A 20 kg capacitor bank hangs in a cabinet from this one part. Datum: midway between the cabinet's two lower bolts, on their line.

Requirements:
- Rest on two fixed M8 bolts, 251 mm apart. The fitter lowers the bank onto them from above.
- Take one M12 bolt 277 mm above the datum, put in last. It is pulled with about 110 N.
- Earth the bank through the two M8 bolts. The plate is powder coated after it is joined to the tray.
- Join permanently to a folded steel tray, 203 mm wide, whose underside lies 6 mm below the datum and whose 38 mm side lips end 32 mm above it.
- Offer flat space above the tray's 203 mm high cells for two labels, 76 x 72 and 76 x 46 mm, and one of 45 x 13 mm.
- Stay within 310 mm of width, and between 20 mm below and 310 mm above the datum.
- Quantity: 2,000 a year.

The bank has to be lowered onto two bolts, so those two places are notches open at the bottom, 9 mm wide and 10 mm deep. The third is a closed 13 mm hole, which keeps the bank from tipping or lifting off.

A flat laser-cut plate of S235 does all of this without a bend, with its notches masked from the powder coat for the earthing. It is 273 mm wide, which leaves 6.5 mm of steel outside each notch, and 298 mm high, which leaves 8.5 mm above the hole. The labels fit on both sides of the hole and below it.

Bending sets the thickness. Above the lips the moment is 110 N x 245 mm = 27 N m. Across 273 mm of 3 mm plate that is about 66 MPa, if the full width shares it; 2 mm plate would see about 150 MPa, too near the yield of 235 for rough handling. The outer corners have a 1.5 mm radius.

Powder coat on the notches would insulate the bank from the bolts that earth it. Before coating, the edge of each notch and both faces are therefore masked within 10 mm of the bolt's centre, 2 mm beyond the rim of a 16 mm M8 washer. A film of petroleum jelly then keeps the bare steel from rusting, and the fitter must tighten the two M8 bolts on it.

The part in FreeCAD (millimetres):

```python
"""End plate. The origin is the middle of its lower edge, 6 mm below the brief's datum; Y points up."""

import FreeCAD as App
import Part
from FreeCAD import Vector

SHEET_T = 3
PLATE_W = 273
PLATE_H = 298
PLATE_R = 1.5
HANG_D, HANG_Z = 13, 283  # takes the cabinet's M12 top bolt (ISO 273 fine), which goes in before the bank is let go
NOTCH_W, NOTCH_H, NOTCH_PITCH = 9, 10, 251  # sits on two M8 bolts of the cabinet (ISO 273 medium), which also earth it: no powder coat within 10 mm of their centres


def notch(x):
    r = NOTCH_W / 2
    left_low = Vector(x - r, -NOTCH_H, 0)
    left_top = Vector(x - r, NOTCH_H - r, 0)
    right_top = Vector(x + r, NOTCH_H - r, 0)
    right_low = Vector(x + r, -NOTCH_H, 0)
    outline = Part.Wire([
        Part.LineSegment(left_low, left_top).toShape(),
        Part.Arc(left_top, Vector(x, NOTCH_H, 0), right_top).toShape(),
        Part.LineSegment(right_top, right_low).toShape(),
        Part.LineSegment(right_low, left_low).toShape(),
    ])
    return Part.Face(outline).extrude(Vector(0, 0, SHEET_T))


plate = Part.makeBox(PLATE_W, PLATE_H, SHEET_T, Vector(-PLATE_W / 2, 0, 0))
corners = [e for e in plate.Edges if abs(e.CenterOfMass.z - SHEET_T / 2) < 1e-6]
plate = plate.makeFillet(PLATE_R, corners)

plate = plate.cut(Part.makeCylinder(HANG_D / 2, SHEET_T, Vector(0, HANG_Z, 0)))
for x in (-NOTCH_PITCH / 2, NOTCH_PITCH / 2):
    plate = plate.cut(notch(x))

result = plate
Part.show(result)
```
